The moving jaw of a locking clamp swings on this pivot, by up to about 27° at each use, and loads it with up to 8.2 kN. Measured from the clamp's middle plane, the jaw fills 3.9 mm to each side, and two hardened frame cheeks lie from 4.15 to 7.15 mm. All three have 7 mm holes. The pivot must be fitted permanently by hand at a bench, must not pinch the jaw, and has to keep the cheeks from spreading. The whole clamp lies in a tray 30 mm deep. It gets an occasional drop of oil in damp, dusty shops, and 50,000 clamps a year need one each.

Permanent fitting at a bench points to a rivet, cold headed with one dome and spun over at the other end. Its steel, 23MnB4, stays annealed and unhardened, because a hard tail would crack as it spreads.

The shank is 6.9 mm, for 0.1 mm of play in the holes. It works in double shear at 8,200 / (2 x 37.4 mm²) = 110 MPa, which soft heading steel carries. It keeps its full diameter through both cheeks, over a grip of 14.3 mm. The heads then close on the cheeks, and the jaw stays free between them.

Both domes are 10.5 mm across and 2.8 mm high. They overlap the holes by 1.75 mm all round to hold the cheeks together, and make the pivot 19.9 mm long overall, well inside the tray. Nickel plating protects it from rust, and it is oiled before fitting.

The model, in CadQuery:

```python
"""Main rivet."""

import math

import cadquery as cq

FRAME_T = 3
SHEET = 2
LINK_T = 5
FIXED_T, MOVING_T = 8.2, 7.8  # the jaws: one is brazed between the cheeks, the other runs there
EAR_GAP = FIXED_T + 0.8
BRAZE = 0.05  # the gap for the copper
CHEEK_W = FIXED_T + 2 * (BRAZE + FRAME_T)
EARS_W = MOVING_T + 0.3 + 2 * SHEET
FORK_W = LINK_T + 0.3 + 2 * SHEET
GRIP_W = 15
PLAY = 0.1
RIVETS = {"Main rivet": (7, 10.5, 2.8, CHEEK_W), "Jaw rivet": (6, 8, 2.2, EARS_W), "Toggle rivet": (6, 8, 2.2, FORK_W),
          "Pad rivet": (4.5, 7, 2, EAR_GAP + 2 * SHEET), "Lever rivet": (3, 5.2, 1.5, GRIP_W)}
name = "Main rivet"

hole, head, high, grip = RIVETS[name]
shank, z = (hole - PLAY) / 2, grip / 2

# the domed heads: radius of the sphere and the middle of its arc
dome = ((head / 2) ** 2 + high**2) / (2 * high)
half = math.asin(head / 2 / dome) / 2
mid_x, mid_z = dome * math.sin(half), z + high - dome * (1 - math.cos(half))

result = (
    cq.Workplane("XZ")
    .moveTo(0, z + high)
    .threePointArc((mid_x, mid_z), (head / 2, z))
    .lineTo(shank, z)
    .lineTo(shank, -z)
    .lineTo(head / 2, -z)
    .threePointArc((mid_x, -mid_z), (0, -z - high))
    .close()
    .revolve(360, (0, 0, 0), (0, 1, 0))
)
```
